A 14 kg battery is lowered into a drone and stands on two guides, one at each narrow side. The same design serves both sides, 400 a year.

Datum: the pack's side face, on the middle of its rail, at the level of the deck's underside.
- The pack has an upright rail, 18.2 mm wide and 6 mm proud. Its foot, with corners of 6 mm radius, must rest 202 mm below the datum.
- The deck above is 3 mm thick; its opening starts 8.3 mm out from the pack. Two M4 screws come down through it, 16.5 mm out and 12 mm either side of the middle.
- The frame's inner face is 78 mm out. Two M5 cap screws go into it from the pack's side, 12.5 and 47.5 mm below the datum, through 12 mm spacer tubes cut to the room left.
- The pack must find its way in when lowered by hand, in gloves.
- Load: half the pack, at 2 g on landing, and knocks from the side.

Half the pack at 2 g is 137 N, so strength is easy; guiding the pack and staying stiff sideways set the shape. I mill it from 6061-T6, 42 mm wide, 211 mm high and 20 mm thick.

The track is 19 mm wide and 6 mm deep, and ends in a ledge that the rail overlaps by 5.5 mm. At the top the inner face slopes back 8 mm over 22 mm, to the deck's edge, and the track flares by 9 mm a side. A pack that is slightly off slides into place.

The frame bolts sit behind the rail, so their heads are sunk in wells below the track's floor. The top 58 mm stays solid round them. Below, the guide hangs free for about 150 mm. There I pocket the outside, down to 3 mm behind the track, and leave crossed ribs, which keep most of the depth for side loads. Nothing fastens near the foot, so it has neither a screw hole nor a boss for one, and the lowest pocket is a plain triangle.

The model, in CadQuery:

```python
"""Battery guide. y runs up and z outward: a track for the pack's rail on the inside, crossed ribs on the outside. Its top is a funnel as wide as the deck's opening.
The origin lies 30 mm below the brief's datum, and 0.5 mm out from the pack's side face."""

import cadquery as cq

MEMBER_H = 60
MEMBER_WALL = 2
FRAME_TOP = MEMBER_H / 2
BLEND = 5.5
GUIDE_W = 42
GUIDE_T = 20
GUIDE_FLOOR = 9
GUIDE_END = -181
GUIDE_TRACK, GUIDE_SCREW, GUIDE_FUNNEL = (19, 6, -172), (16, 12), (8, 22, 9, 50)  # the ramp: back and down; the track's flare: aside and down
STANDOFF_Z = (17.5, -17.5)
STANDOFF_SEAT = 12.5
PITCH = {3: 0.5, 4: 0.7, 5: 0.8, 6: 1, 8: 1.25}
CLEAR = {3: 3.4, 4: 4.5, 5: 5.5, 6: 6.6, 8: 9}


def tapped_hole(d, depth):
    """The cutter of a blind thread, down along -y from the origin; it ends in the drill's point."""
    core = d - PITCH[d]
    drilled = depth + 2 * PITCH[d]
    return (
        cq.Workplane("XY")
        .polyline([(0, 0), (d / 2, 0), (d / 2, -depth), (core / 2, -depth), (core / 2, -drilled), (0, -drilled - 0.3 * core)])
        .close()
        .revolve(360, (0, 0), (0, 1))
    )


def guide_track():
    (track, depth, stop), (_, ramp, aside, flare) = GUIDE_TRACK, GUIDE_FUNNEL
    side = [(track / 2, stop), (track / 2, FRAME_TOP - flare), (track / 2 + aside, FRAME_TOP - ramp / 2), (track / 2 + aside, FRAME_TOP + 1)]
    return (
        cq.Workplane("XY")
        .polyline(side + [(-x, y) for x, y in reversed(side)])
        .close()
        .extrude(depth)
        .edges("|Z and <Y")
        .fillet(BLEND)
    )


half, (back, ramp, _, _) = GUIDE_W / 2, GUIDE_FUNNEL
top, low, edge = MEMBER_WALL - FRAME_TOP, GUIDE_END + 4, half - 3
middle = (top + low) / 2
pockets = [*[[(s * edge, top - 14), (s * edge, low + 14), (s * 2, middle)] for s in (1, -1)],
           [(-edge + 1, top), (edge - 1, top), (0, middle + 10)], [(-edge + 1, low), (edge - 1, low), (0, middle - 10)]]

guide = (
    cq.Workplane("XY", origin=(-half, GUIDE_END, 0))
    .box(GUIDE_W, FRAME_TOP - GUIDE_END, GUIDE_T, centered=False)
    .edges("|Z and <Y")
    .fillet(4)
    .cut(guide_track())
)
funnel = (
    cq.Workplane("YZ")
    .polyline([(FRAME_TOP - ramp, 0), (FRAME_TOP, 0), (FRAME_TOP, back)])
    .close()
    .extrude(half, both=True)
)
guide = guide.cut(funnel)

for corners in pockets:
    pocket = (
        cq.Workplane("XY", origin=(0, 0, GUIDE_FLOOR))
        .polyline(corners)
        .close()
        .extrude(GUIDE_T - GUIDE_FLOOR)
        .edges("|Z")
        .fillet(2.7)
    )
    guide = guide.cut(pocket)

for s in (1, -1):
    guide = guide.cut(tapped_hole(4, 10.5).translate((s * GUIDE_SCREW[1], FRAME_TOP, GUIDE_SCREW[0])))

standoffs = [(0, z) for z in STANDOFF_Z]
wells = (
    cq.Workplane("XY", origin=(0, 0, GUIDE_TRACK[1]))
    .pushPoints(standoffs)
    .circle(9.5 / 2)
    .extrude(STANDOFF_SEAT - GUIDE_TRACK[1])
)
bolt_holes = (
    cq.Workplane("XY", origin=(0, 0, STANDOFF_SEAT))
    .pushPoints(standoffs)
    .circle(CLEAR[5] / 2)
    .extrude(GUIDE_T - STANDOFF_SEAT)
)

result = guide.cut(wells).cut(bolt_holes)
```
